On the 1 mm shaft of a small brushed motor, this gear starts the reduction of a model yacht's rudder servo. It drives a 31-tooth brass wheel of module 0.3, 20° pressure angle and profile shift -0.6, with a 0.6 mm face, at 5.7 mm centres. Measured from the wheel's underside, the motor's front boss ends 0.25 mm below, the motor shaft ends at 1.4 mm, and a 9.9 mm wheel turns on the same axis as the first from 1.7 mm up. The motor gives 1.1 mN·m at stall and runs at up to 35,600 rpm; the train is greased, and 40,000 are needed a year.

The centres settle the tooth count: 2 × 5.7 / 0.3 = 38 teeth in all, which leaves 7 for the pinion. So few teeth would be undercut, so I shift the profile by +0.6, the opposite of the wheel's. That also raises the root circle to 1.71 mm and leaves 0.36 mm of wall round the shaft.

The load is light, 1.1 mN·m on a 1.05 mm pitch radius or about 1 N, so free-cutting brass is enough. It is turned, reamed and hobbed.

The bore is 0.985 mm, a press fit on the 1 mm shaft that needs no key or glue. The pinion is 1.5 mm long although the wheel is only 0.6 mm wide; the extra length is there for grip. It ends flush with the shaft, 0.3 mm under the wheel that passes above. The bore's edges are broken by 0.1 mm so that it starts straight.

CAD program (CadQuery, mm):

```python
"""Motor pinion. Its lower end is at z = 0, which lies 0.1 mm below the wheel's underside."""

import math
import cadquery as cq

MODULE = 0.3
MOTOR_PINION = (MODULE, 7, 0.6, 2.94)
PRESSURE_ANGLE, BACKLASH = 20, 0.015
MOTOR_PINION_B = 1.5
PINION_PRESS = 0.015
BREAK = 0.1
MOTOR_SHAFT_D = 1


def polar(radius, angle):
    return radius * math.cos(angle), radius * math.sin(angle)


def tip_d(gear):
    return gear[3]


def root_d(gear):
    module, teeth, shift, _ = gear
    return module * (teeth - 2.5 + 2 * shift)


def half_tooth(gear, radius, pressure_angle=PRESSURE_ANGLE, backlash=BACKLASH):
    """Half the angle that an involute tooth takes up at that radius, in radians."""
    module, teeth, shift, _ = gear
    alpha = math.radians(pressure_angle)
    roll = math.acos(min(module * teeth / 2 * math.cos(alpha) / radius, 1))
    thickness = module * (math.pi / 2 + 2 * shift * math.tan(alpha)) - backlash
    return thickness / (module * teeth) + math.tan(alpha) - alpha - math.tan(roll) + roll


def toothed(gear, outside_d, pressure_angle=PRESSURE_ANGLE, backlash=BACKLASH):
    """The section of a spur gear or spline, with a tooth on +x."""
    module, teeth, *_ = gear
    root, tip = root_d(gear) / 2, outside_d / 2
    foot = max(root, module * teeth / 2 * math.cos(math.radians(pressure_angle)))
    radii = [foot + (tip - foot) * k for k in (0, 0.15, 0.4, 0.7, 1)]
    if foot > root:
        radii[0] = root
    flank = [(r, half_tooth(gear, r, pressure_angle, backlash)) for r in radii]
    pitch = 2 * math.pi / teeth
    section = cq.Workplane("XY").moveTo(*polar(root, -flank[0][1]))
    for middle in (k * pitch for k in range(teeth)):
        rise = [polar(r, middle - half) for r, half in flank]
        fall = [polar(r, middle + half) for r, half in reversed(flank)]
        section = (
            section.spline(rise[1:], includeCurrent=True)
            .threePointArc(polar(tip, middle), fall[0])
            .spline(fall[1:], includeCurrent=True)
            .threePointArc(polar(root, middle + pitch / 2), polar(root, middle + pitch - flank[0][1]))
        )
    return section.close()


gear = MOTOR_PINION
length = MOTOR_PINION_B
bore_d = MOTOR_SHAFT_D - PINION_PRESS

result = (
    toothed(gear, tip_d(gear))
    .extrude(length)
    .faces(">Z")
    .workplane(origin=(0, 0, length))
    .hole(bore_d)
    .edges(cq.selectors.RadiusNthSelector(0))
    .chamfer(BREAK)
)
```
